The forearm of a robot has a service window underneath. Through it a fitter reaches four joint screws and the wire plugs. Design its cover.

From the middle of the window, with x along the forearm:
- The flat land round it is about 139 × 91 mm, corner radius 27.5.
- The opening is 116 × 68 mm, corner radius 16.
- M4 threads, 6 mm usable, lie at (±57.6, ±33.6) and (0, ±40).
- A rubber gasket covers the land. It is 1.2 mm thick and must be squeezed to 1.0 all round.

The cover sees wet metal dust, and the arm is to reach IP67. People work beside it and may lean on it, so no sharp edges. It carries no other load. Outward there is no hard limit, but less is better. One per arm, 100 a year.

The gasket decides the stiffness. The widest gap between screws is 67 mm, across the ends, so the rim needs real thickness, not bent sheet. I mill the cover from 6061 plate; at 100 a year a casting pattern for so plain a shape gains nothing. It is painted.

The rim is 7 mm thick and 11.5 mm wide, and covers the land to its edge. Inside it a pocket of 116 × 68 mm, 4 mm deep, leaves a 3 mm skin. That saves 7,670 mm² × 4 mm = 31 cm³, or about 80 g.

The six screws are M4 × 10, with heads sunk 3 mm. Under each head 4 mm of metal remain, and with 1 mm of gasket the screw enters the forearm by 5 mm. The heads stand 1 mm proud. A 1 mm chamfer runs round the outer edge, for hands and for the paint.

CAD program (CadQuery, mm):

```python
"""Belly cover. z = 0 is the face that lies on the gasket, and z runs outward, so it is drawn upside down: on the arm its outer face looks down."""

import math
import cadquery as cq


CLEAR = {2.5: 2.9, 3: 3.4, 4: 4.5, 5: 5.5, 6: 6.6, 8: 9, 12: 13.5}
HEADS = {2.5: 4.5, 3: 5.5, 4: 7, 5: 8.5, 6: 10, 8: 13, 12: 18}


class BELLY:
    """A named set of sizes. Round things are given by their radius."""

    length = 70
    half = 46
    corner = 28
    rim = 12
    cover = 7
    chamfer = 1


def rounded_plate(length, width, corner):
    return cq.Sketch().rect(length, width).vertices().fillet(corner).reset()


def belly_face(inset=0):
    return rounded_plate(2 * (BELLY.length - inset), 2 * (BELLY.half - inset), BELLY.corner - inset)


def belly_screws():
    """One in each corner, and one in the middle of each long side."""
    b = BELLY
    inset = b.corner - (b.corner - b.rim / 2) * math.sqrt(0.5)
    return [(x, side * y) for x, y in ((inset - b.length, b.half - inset), (0, b.half - b.rim / 2), (b.length - inset, b.half - inset)) for side in (1, -1)]


pocket = cq.Workplane("XY").placeSketch(belly_face(BELLY.rim)).extrude(BELLY.cover - 3)

result = (
    cq.Workplane("XY")
    .placeSketch(belly_face(0.5))
    .extrude(BELLY.cover)
    .faces(">Z")
    .edges()
    .chamfer(BELLY.chamfer)
    .copyWorkplane(cq.Workplane("XY", origin=(0, 0, BELLY.cover)))
    .pushPoints(belly_screws())
    .cboreHole(CLEAR[4], math.ceil(HEADS[4] + 0.5), 3)
    .cut(pocket)
)
```
